- One of two upright walls that carry a robot's long horizontal beam from a short pedestal; 400 a year.
- Datum: pedestal centre, on top of its shelf. The shelf runs from x = -123 to 123.
- The beam's flat underside is 269 mm above the datum and runs from x = -1,580 to 412. The beam is a tube 160 mm wide, 80 high and 8 thick with 12 mm corners, so the flat ends at y = -68 and 68. The walls stand at y = -75 to -67 and 67 to 75.
- A carriage of 71 kg travels on the beam, its weight reaching x = -1,170. With the beam and its equipment, the pair of walls sees about 1.2 kN m at x = -121. An overrun at the end of travel nearly trebles this for an instant.
- Hangers for a control box start at x = -914, under the beam. Before they are fitted, the welded beam is held on a mill's riser by a screw hole at x = -900.
- Cross plates join the two walls into a box. Everything is painted mild steel.
- The beam should be held as far out as the hangers allow, since its sag moves the gripping point.

The bending moment grows from the tip to the pedestal, so the wall's depth does as well: 42 mm at the tip, 203 mm at the root. It reaches x = -858. That is 56 mm short of the hangers, since the mill's riser needs room round its hole, 42 mm from the tip. Only about 310 mm of beam is left free under the carriage's weight.

At the root each wall takes half of 1.2 kN m. A section 8 x 203 has a modulus of 55,000 mm³, giving 11 MPa, and about 30 in an overrun, before the beam and cross plates help. Towards the tip the wall alone would be too weak, with only 2,350 mm³ where it is 42 mm deep. There the beam carries the load: it has about 80,000 mm³, and 0.35 kN m gives it 4 MPa. Even with all of an overrun's extra 2.4 kN m it stays under 35. Stiffness and easy welding to the beam matter more here than strength, so S235 is enough.

Only the inner 1 mm of the wall's top edge meets the beam's flat. Beyond it the beam's corner curves away, to a gap of 2.3 mm at the outer face. The outside weld must fill this gap, with legs 2.3 mm longer to make up for it.

It stands on the shelf from x = -121 to 121, with 2 mm to spare at each end. Its back edge steps in to x = 85 at the beam. The corners at the tip, root and back are rounded 25 to 40 mm. One laser-cut flat piece serves both sides, since it has no bends or handed features.

The part in CadQuery (millimetres):

```python
"""Support side. x = 0 is the pedestal's centre and z = 0 the shelf's top, but y = 0 is one face of the wall."""

import cadquery as cq

SUPPORT_H = 269
SUPPORT_T = 8
SUPPORT_TIP, SUPPORT_TIP_H, SUPPORT_ROOT, SUPPORT_NECK = -858, 42, 121, 66

side = (
    cq.Workplane("XZ")
    .polyline([
        (SUPPORT_TIP, SUPPORT_H),
        (SUPPORT_TIP, SUPPORT_H - SUPPORT_TIP_H),
        (-SUPPORT_ROOT, SUPPORT_NECK),
        (-SUPPORT_ROOT, 0),
        (SUPPORT_ROOT, 0),
        (SUPPORT_ROOT, 80),
        (85, 198),
        (85, SUPPORT_H),
    ])
    .close()
    .extrude(-SUPPORT_T)
)
side = (
    side.edges("|Y")
    .edges(cq.selectors.NearestToPointSelector((SUPPORT_TIP, SUPPORT_T / 2, SUPPORT_H - SUPPORT_TIP_H)))
    .fillet(30)
)
side = (
    side.edges("|Y")
    .edges(cq.selectors.NearestToPointSelector((-SUPPORT_ROOT, SUPPORT_T / 2, SUPPORT_NECK)))
    .fillet(25)
)
side = (
    side.edges("|Y")
    .edges(cq.selectors.BoxSelector((80, -1, 70), (SUPPORT_ROOT + 5, SUPPORT_T + 1, 205)))
    .fillet(40)
)

result = side
```
